On a lifting head that slides sideways, each end of a hydraulic rod is screwed to an upright steel lug, 15 mm thick. The rod pushes square to the lug with up to 39 kN, at a point 60 mm from the cross plate in which the lug is rooted. The lug alone would bend there. It needs stiffening on its outer face, above and below an M12 cap screw whose head is 18 mm across and 12 high and must stay open to a key. Outside the lug 40 mm are free. The cross plate is 15 mm thick too, and its edge lies flush with the lug's outer face. Two such stiffeners go on each of two lugs, 240 a year.

Thrust times distance is 39 × 0.06 = 2.3 kN m, all of it bending a flat 15 mm plate. Depth helps most, so small ribs stand on edge along the lug, from the rod's axis to the cross plate, and hook round its edge to the fork that carries the head. Each is 120 mm long over all, 8 mm thick and 25 mm high at the screw, where plate and rib together are 40 mm deep.

Toward the cross plate the rib rises to 35 mm, for the lug's bending is greatest there; 5 of the 40 mm stay free. Behind the plate it is 45 mm deep. The outer corner at the screw is rounded to 8 mm, the bend in the edge to 20 and the corner behind the plate to 30.

The pair is set 22 mm above and below the screw's axis. That leaves 36 mm between them, enough for the 18 mm head and a key. The ribs are laser-cut from S355 and welded on. One outline serves all four places.

Ribs that ended at the plate's near face wouldn't strengthen the lug's root. They would stand outside the cross plate's edge and end beside it, so the 15 mm lug would bend alone there. Spread at 45 degrees from the ribs, the thrust takes 52 + 2 × 60 = 172 mm of the lug, with a section modulus of 172 × 15² / 6 = 6450 mm³. With the whole thrust on one lug that would make 2.34 kN m / 6450 mm³ = 363 MPa, and S355 yields at 355.

Ribs that only lapped over the cross plate's edge wouldn't mend that: they would have 15 mm of weld to hold them against tipping, and the plate, which takes over the lug's bending, is no thicker than the lug. So each rib runs on for 40 mm along the plate's far face, and is welded to lug, plate and fork. It stops 1 mm short of the fork, so that it always beds on the lug, and the weld closes that gap. The seam between lug and plate is ground flush where the ribs cross it. The yoke that swings on the fork stays 50 mm away from them.

At the root, lug and ribs together have a second moment of 393,000 mm⁴ about an axis 3 mm inside the lug's outer face. The ribs' outer edge is 38 mm from it, so the section modulus is 393,000 / 38 = 10,340 mm³, and the stress falls to 226 MPa. Behind the plate the bending is 39 × 0.074 = 2.89 kN m. Plate and ribs have 676,000 mm⁴ there, with the edge 46 mm from the axis: 197 MPa, and 209 with the thrust's own pull.

At the fork the ribs end, and fork and plate share the bending. By then it has spread over some 230 mm of the plate's height. Without the fork's help the plate would have 2.63 kN m / 8630 mm³ = 305 MPa there, and 316 with the pull. All these sums put the whole thrust on one lug; with both screws tight, each lug has about half of it.

The part in CadQuery (millimetres):

```python
"""Lug rib. A pair stiffens each lug beside the shift rod's screw, and hooks round the cross plate's edge to the fork; x runs along the lug from the rod's axis toward the cross plate, y outward from the lug's face."""

import cadquery as cq

PLATE = 8
SHIFT_RAM = (2975, 128)
CARRIAGE_U, CARRIAGE_T = 3035, 15  # the cross plate's near face, and the thickness of plate and lug
CARRIAGE_HALF, FORK_OUT, FORK_GAP = 140, 114, 1  # from the middle to a lug's inner face and to a fork's outer one; the weld closes the gap

length = CARRIAGE_U - SHIFT_RAM[0]
back, reach = length + CARRIAGE_T, CARRIAGE_HALF + CARRIAGE_T - FORK_OUT - FORK_GAP  # the cross plate's far face, and the way along it to the fork
plate = (
    cq.Workplane("XY")
    .polyline([(0, 0), (back, 0), (back, -reach), (back + 45, -reach), (back + 45, 35), (length, 35), (0, 25)])
    .close()
    .extrude(PLATE / 2, both=True)
)
for x, y, radius in ((back + 45, 35, 30), (length, 35, 20), (0, 25, 8)):
    plate = plate.edges(cq.selectors.NearestToPointSelector((x, y, 0))).fillet(radius)

result = plate
```
